A servo motor's rotor has a plate at each end of its magnets, where metal is taken away to balance it.

- Shaft seat: 30.05 h6. The plate must run true on it and stay fast with the rotor at 110 °C.
- It stands against a steel core of 59 mm diameter and the ends of magnets that reach 71 mm diameter.
- Glass tape is wound over the magnets and 5 mm on to the plate, and needs a level bed.
- The stator's bore is 73 mm.
- Room along the shaft: 10 mm at the front end, where the plate stands between the core and a 33 mm collar on the shaft.
- Rotor 4.5 kg, up to 2000 rpm. Its centre of mass may lie 0.02 mm off the axis, so each plate must correct 45 g mm.
- It must not lead the magnets' field round their ends.
- 10,000 a year.

Steel here would short-circuit the field at the magnets' ends. Brass does not, it is heavy enough to balance with, and it turns and drills easily, so the plate is a disc turned from bar.

The outside is 71 mm, level with the magnets, so the tape runs on without a step. The thickness of 10 mm fills the room between collar and core, gives the tape its 5 mm and leaves a bare rim. The bore is 30 H7, which is 0.013 to 0.05 mm tight on the seat; the plate is warmed and shrunk on. At 110 °C brass outgrows the steel by about 0.02 mm, which can use up the loosest fit, so the plate is also bonded to the core.

Eight 4 mm holes on a 54 mm circle are drilled in a jig beforehand, so the balancer only opens the one that lies on the heavy side, or two neighbours if it falls between them. An 8 mm hole reaches 31 mm from the axis, past the core and over the magnets' ends, so the drill must not break through. A stop lets it in 7 mm deep at full diameter, which keeps its 118° point 0.6 mm off the core. Going from 4 to 8 mm then removes 284 mm³, or 2.4 g, at 27 mm from the axis: 65 g mm, 1.4 times the need. That still leaves 4.5 mm of metal to the rim.

The model, in CadQuery:

```python
"""Balance plate."""

import cadquery as cq

LEAD_IN = 0.5
CORE_D = 59
CORE_BORE = 30
MAGNET_T = 6
ROTOR_D = CORE_D + 2 * MAGNET_T
BALANCE_T, BALANCE_CIRCLE, BALANCE_HOLES, BALANCE_HOLE_D = 10, 54, 8, 4


result = (
    cq.Workplane("XY")
    .circle(ROTOR_D / 2)
    .circle(CORE_BORE / 2)
    .extrude(BALANCE_T)
    .faces("<Z or >Z")
    .edges()
    .chamfer(LEAD_IN)
    .cut(
        cq.Workplane("XY")
        .polarArray(BALANCE_CIRCLE / 2, 0, 360, BALANCE_HOLES)
        .circle(BALANCE_HOLE_D / 2)  # opened further, as needed, to balance the rotor
        .extrude(BALANCE_T)
    )
)
```
